Four leads leave a motor through a notch in its cast rear cover. Fill that notch so that dust stays out, the leads do not chafe and they do not slide when tugged.

Measure x from the shaft's axis and z from the cover's open face, which a flat stack of steel closes at z = 0. The notch is 19 mm wide up to x = 41.3 mm, then 15 mm wide through to the outside at x = 43 mm. It is 14 mm deep in z, and its sides lean inward by 2.7° toward the floor. A plastic rim inside the cover reaches x = 39 mm. The cover's outer wall carries on to z = 16 mm.

The leads are Ø2 mm and lie side by side in a row 8 mm wide, centred at z = 11.3 mm. Inside the cover, at x = 36.4 mm, a cable tie lashes them down on a circuit board. Up to 5 mm may stand out of the side. Expect oil mist, warmth from the motor and 20,000 pieces a year.

The notch is a casting with draft, so the filler has to give. It is moulded in nitrile rubber, which stands oil mist.

Its body copies the notch with 0.3 mm more on each side, draft included, and is squeezed as it is pushed in from the open face. The wide part sits behind the cover's 1.7 mm web, which holds it against a pull. Outside, a lip 2 mm thick and 19 mm wide covers the notch's edges and laps 1.5 mm over the wall beyond its floor. The steel stack closes the fourth side and traps the piece. The inner face stops at 39.1 mm, just clear of the plastic rim.

Each lead has a bore, Ø1.7 mm for a 2 mm lead. The four bores lie on a 2 mm pitch, joined by a slit 0.6 mm high. The 15% squeeze steadies the leads, but does not hold a tug. The rubber above and below a bore is 12.3 mm high in all, so 0.3 mm strains it by only 2.4%. At about 4 MPa of modulus that presses with 0.1 MPa on 8 × 5.9 mm, or 5 N, and friction of 0.5 above and below holds about 5 N, not counting what the rubber between the leads adds. The cable tie inside takes a harder pull. Thanks to the slit, a single blade in the mould forms all the bores, where four separate holes would need four thin pins.

A plain flat slot does not keep dust out. Its faces leave six channels between the round leads, and each passes a grain of about 0.4 mm. Between two bores, 0.46 mm² of rubber stands above the slit and as much below it, and each is pressed into a hollow of 0.43 mm² between the leads. That fills the hollow, except perhaps the thin corner where the leads touch, which passes no grain over about 0.07 mm.

CAD program (CadQuery, mm):

```python
"""Grommet. Wedged into the rear bell's notch; its four joined bores are narrower than the leads, and grip them."""

import cadquery as cq

FRAME = 86
REAR_LENGTH = 16
DRAFT_IN = 2.7
REAR_WALL = 2
CAST_FILLET = 1
ROOM_APOTHEM = 39.8
NOTCH_WIDTH, REBATE_WIDTH, REBATE_AT = 15, 19, 41.3
REAR_FLOOR = REAR_LENGTH - REAR_WALL
RIM_HEIGHT = 9.3
BOARD_THICK = 1
LEAD_D = 2
LEAD_PLACES = (1.5, 0.5, -0.5, -1.5)  # A+, A-, B-, B+
LEAD_LEVEL = RIM_HEIGHT + BOARD_THICK + LEAD_D / 2
GROMMET_INNER, GROMMET_LIP, GROMMET_OVERLAP, GROMMET_SQUEEZE = 39.1, 2, 1.5, 0.3
GROMMET_SLIT = 0.6  # joins the leads' bores, so that one blade moulds them
LEAD_SPAN = (LEAD_PLACES[0] - LEAD_PLACES[-1]) * LEAD_D  # the leads lie side by side in tie and grommet


def lead_notch(more=0):
    """The rebated notch in the rear bell's far wall."""
    inner, outer, notch, rebate = ROOM_APOTHEM - 4, FRAME / 2 + 2, NOTCH_WIDTH / 2 + more, REBATE_WIDTH / 2 + more
    step = REBATE_AT + more
    large, small = CAST_FILLET, CAST_FILLET / 2
    return (
        cq.Workplane("XY")
        .moveTo(inner, -rebate)
        .lineTo(step - large, -rebate)
        .tangentArcPoint((large, large))
        .lineTo(step, -notch - small)
        .tangentArcPoint((small, small))
        .lineTo(outer, -notch)
        .lineTo(outer, notch)
        .lineTo(step + small, notch)
        .tangentArcPoint((-small, small))
        .lineTo(step, rebate - large)
        .tangentArcPoint((-large, large))
        .lineTo(inner, rebate)
        .close()
        .extrude(REAR_FLOOR, taper=DRAFT_IN)
    )


def lead_slot(end):
    length = end - GROMMET_INNER
    origin = (GROMMET_INNER, 0, LEAD_LEVEL)
    slit = cq.Workplane("YZ", origin=origin).rect(LEAD_SPAN, GROMMET_SLIT).extrude(length)
    bores = (
        cq.Workplane("YZ", origin=origin)
        .pushPoints([(place * LEAD_D, 0) for place in LEAD_PLACES])  # the rubber between these fills the hollows between the leads
        .circle((LEAD_D - GROMMET_SQUEEZE) / 2)
        .extrude(length)
    )
    return slit.union(bores)


wall = FRAME / 2
span = cq.Workplane("XY", origin=(GROMMET_INNER, 0, 0)).box(
    wall - GROMMET_INNER, FRAME, FRAME, centered=(False, True, True)
)
lip = (
    cq.Workplane("XY", origin=(wall, 0, 0))
    .box(GROMMET_LIP, REBATE_WIDTH, REAR_FLOOR + GROMMET_OVERLAP, centered=(False, True, False))
    .edges("|Z and >X")
    .fillet(1)
)
grommet = lead_notch(GROMMET_SQUEEZE).intersect(span).union(lip).cut(lead_slot(wall + GROMMET_LIP))

result = grommet
```
